- Leg of a drip tray that carries a hydraulic power pack. Eight a year.
- Welded to the underside of the tray, which is 3 mm sheet, 308 above the floor, and to a foot plate 8 thick.
- Some foot plates are round, 110 across. The others are only 56 square, and the weld runs around the leg on top of them.
- Tray, pump and oil come to 200 kg at most. On an uneven floor two legs may carry it all.
- Allow for a sideways kick of 300 N.
- Oily surroundings, painted.

The smallest foot sets the section. A 48 mm square tube would leave 4 mm on each side of the 56 mm plate, just enough for a fillet weld. But square tube is stocked in 40 and 50 mm, not in 48, and eight legs a year don't pay for a special size. 50 mm would leave only 3 mm, so the leg is 40 mm square, which leaves 8 mm for the weld. The length is what remains under the tray: 308 - 8 = 300.

With a 3 mm wall the load hardly shows: 1 kN on 430 mm² is about 2 MPa. The kick, at full height, adds 300 N x 300 mm over 4,800 mm³, or 19 MPa, which is still little for S235. A thinner wall would carry that too, but 3 mm matches the tray's sheet and welds without burning through.

S235 tube is sawn square at both ends. Tray and foot close it completely, so a 5 mm vent 40 above the lower end lets hot air out during welding.

The model, in build123d:

```python
"""Tray leg. It stands on z = 0, the top of its foot plate, 8 above the floor."""

from build123d import *

TRAY_LOW = 308
TRAY_LEG_W = 40
TRAY_FOOT = (110, 8)
Y = Vector(0, 1, 0)
Z = Vector(0, 0, 1)
RISING = (Align.CENTER, Align.CENTER, Align.MIN)
CUT = Mode.SUBTRACT
HOLES = []  # the hole table, filled as a piece is built: what is drilled, tapped, reamed or bored in it


def seat(origin, z_dir=Z, x_dir=None):
    return Plane(origin=origin, x_dir=x_dir, z_dir=z_dir).location


def studs(points, way, d, length, mode=Mode.ADD):
    """Round bosses that rise from the points along way."""
    with Locations(*[seat(p, way) for p in points]):
        Cylinder(d / 2, length, align=RISING, mode=mode)


def pierced(points, way, d, depth):
    """Plain holes that sink from the points, in a face that looks along way."""
    studs(points, -Vector(way), d, depth, CUT)


def note(kind, points, way, d, depth, **more):
    HOLES.extend(dict(kind=kind, at=Vector(p), way=Vector(way), d=d, depth=depth, **more) for p in points)


def drilled(points, way, d, depth, through=True):
    pierced(points, way, d, depth)
    note("drill", points, way, d, depth, through=through)


def tube(width, height, wall, plane=Plane.XY):
    with BuildSketch(plane) as section:
        RectangleRounded(width, height, 1.5 * wall)
        RectangleRounded(width - 2 * wall, height - 2 * wall, wall / 2, mode=CUT)
    return section.sketch


with BuildPart() as leg:
    extrude(tube(TRAY_LEG_W, TRAY_LEG_W, 3), TRAY_LOW - TRAY_FOOT[1])
    drilled([(0, TRAY_LEG_W / 2, 40)], Y, 5, 3)  # vent

result = leg.part
```
